- A bolting point at the corner of a machine skid, where a guard post or feeder is attached.
- It sits on the outer face of a steel tube beam, 140 mm high with a 6 mm wall, that stands from 20 to 160 mm above the floor. The beam is closed and its wall may not be pierced here.
- Two M12 bolts come in square to that face, 44 mm from the beam's end, at 44 and 100 mm above the floor.
- Each bolt pulls with up to 3 kN.
- It may stand out at most 25 mm from the beam.
- Four per skid, 400 a year, for left and right corners alike.

The beam's 6 mm wall can't be drilled, so the thread has to lie wholly in front of it. A 20 mm S235 plate gives M12 a depth of 1.7 diameters and stays within the 25 mm allowed. At 3 kN the bolt sees 3000 / 84 mm² = 36 MPa.

The plate is 76 × 85 mm. The two threads are 56 mm apart on its centre line, which leaves 14.5 mm from each bolt's axis to the nearest edge. The outline gives 315 mm of edge for the weld. Being symmetrical, one piece fits all four corners.

It is laser-cut with 4 mm corners, then drilled and tapped right through in a jig before it is welded on and painted with the skid. A bolt may enter by no more than 20 mm, or it bottoms on the beam before it clamps; the installation sheet must say so.

The model, in OpenSCAD:

```openscad
// Coupling lug, drawn lying flat: z = 0 is the face that is welded to the beam, Z points away from the beam, and Y points up.
// The origin lies 44 mm from the beam's end and 72 mm above the floor.

$fn = 96;

over = 0.01;

lug = [76, 85, 20];
corner_radius = 4;
screw = 12;
hole_y = 28;

// A flat face from its size, with rounded corners.
module oblong(size, radius) {
    offset(r = radius)
        offset(delta = -radius)
            square(size, center = true);
}

module tapped(d, depth) {
    translate([0, 0, -over])
        cylinder(d = d, h = depth + 2 * over);
}

difference() {
    linear_extrude(height = lug[2])
        oblong([lug[0], lug[1]], corner_radius);

    for (y = [-hole_y, hole_y])
        translate([0, y, 0])
            tapped(screw, lug[2]);
}
```
